Three cables, 9, 8 and 6 mm thick, climb the back of a robot's mast from the base to a drag chain. They need a guard against passing totes and hands.

- The mast column's rear face is flat, 58 mm wide, with a 4 mm aluminium wall that can be drilled.
- The base's cover lies at about z = 275 mm from the floor at the column. It lifts off upward through a notch that reaches 33 mm behind the column.
- The cables turn over into the chain at about z = 1,490 mm.
- They are threaded in from an end, and must not rub on screws.
- Dry indoor use, 200 a year.

Rectangular tube is a closed duct as bought, so it only needs sawing, drilling and deburring, inside too, since the cables are pulled past its ends and holes. The size is 50 x 30 mm with 2 mm walls: narrower than the column's 58 mm, and 3 mm short of the notch's depth. Inside are 46 x 26 mm. The cables, 23 mm wide side by side, bunch to about 17 mm in their sleeve, which leaves room to thread them.

It runs from z = 280, just above the cover, to 1,448, which leaves about 40 mm for the cables to bend toward the chain.

Three M4 screws hold it, at z = 470, 900 and 1,400. Each passes through a 9 mm hole in the outer wall, and its head bears on the inner wall. The low button heads stand about 2 mm into a 26 mm deep duct, so bare cables in its middle would pass 6 to 8 mm from them. But nothing holds the cables there over the duct's 1,168 mm: bare, they would swing onto the heads and rub when the robot moves. All three are therefore threaded in inside one braided polyester sleeve, 20 mm wide, that stands out of both ends and is tied to them there. Only the sleeve can then touch the heads. 6063 aluminium is light and drills cleanly; it is powder coated.

The model, in build123d, shows the duct alone. The sleeve and its ties are fitted with the cables, and the deburring isn't drawn:

```python
"""Cable duct. Deburred inside too; its cables are threaded in inside one braided sleeve, which keeps them off the screws' heads."""

from math import acos, sin, tan
from build123d import *

CLEAR = {2: 2.6, 3: 3.4, 4: 4.5, 5: 5.5, 6: 6.6, 8: 9, 10: 11, 16: 16.5, 22: 22.5}


def grid(us, vs):
    return [(u, v) for u in us for v in vs]


DUCT_X, DUCT_W, DUCT_D, DUCT_WALL, DUCT_Z = 345, 50, 30, 2, (280, 1448)
DUCT_SCREWS = grid((-DUCT_X,), (470, 900, 1400))


def outline(corners, plane=Plane.XY):
    """A face through corners (u, v) or (u, v, radius)."""
    if sum(a[0] * b[1] - a[1] * b[0] for a, b in zip(corners, corners[1:] + corners[:1])) < 0:
        corners = corners[::-1]
    points, runs = [Vector(c[0], c[1]) for c in corners], []
    for k, (corner, p) in enumerate(zip(corners, points)):
        radius = corner[2] if len(corner) > 2 else 0
        a, b = (points[k - 1] - p).normalized(), (points[(k + 1) % len(points)] - p).normalized()
        half = acos(max(-1, a.dot(b))) / 2
        runs.append([p + a * (radius / tan(half)), p + (a + b).normalized() * (radius / sin(half) - radius), p + b * (radius / tan(half))] if radius else [p])
    edges = []
    for run, following in zip(runs, runs[1:] + runs[:1]):
        if len(run) == 3:
            edges.append(Edge.make_three_point_arc(*run))
        if (run[-1] - following[0]).length > 1e-6:
            edges.append(Edge.make_line(run[-1], following[0]))
    return plane * Face(Wire(edges))


def rect(u0, u1, v0, v1, radius=0, plane=Plane.XY):
    return outline([(u0, v0, radius), (u1, v0, radius), (u1, v1, radius), (u0, v1, radius)], plane)


def cut(face, depth=None):
    """Cuts a face through the piece, or so deep behind itself."""
    extrude(face, -depth if depth else 3000, both=not depth, mode=Mode.SUBTRACT)


def holes(plane, points, d, depth=None):
    with Locations(*[plane.location * Pos(*p) for p in points]):
        Cylinder(d / 2, depth or 6000, align=(Align.CENTER, Align.CENTER, Align.MAX if depth else Align.CENTER), mode=Mode.SUBTRACT)


def block(x0, x1, y0, y1, z0, z1, radius=0, mode=Mode.ADD):
    extrude(rect(x0, x1, y0, y1, radius, Plane.XY.offset(z0)), z1 - z0, mode=mode)


def shifted(points, u, v):
    return [(a + u, b + v) for a, b in points]


with BuildPart() as duct:
    block(-DUCT_W / 2, DUCT_W / 2, 0, DUCT_D, *DUCT_Z)
    cut(rect(DUCT_WALL - DUCT_W / 2, DUCT_W / 2 - DUCT_WALL, DUCT_WALL, DUCT_D - DUCT_WALL))
    holes(Plane.XZ, shifted(DUCT_SCREWS, DUCT_X, 0), CLEAR[4])
    holes(Plane.XZ.offset(3 - DUCT_D), shifted(DUCT_SCREWS, DUCT_X, 0), 9, 4)

result = duct.part
```
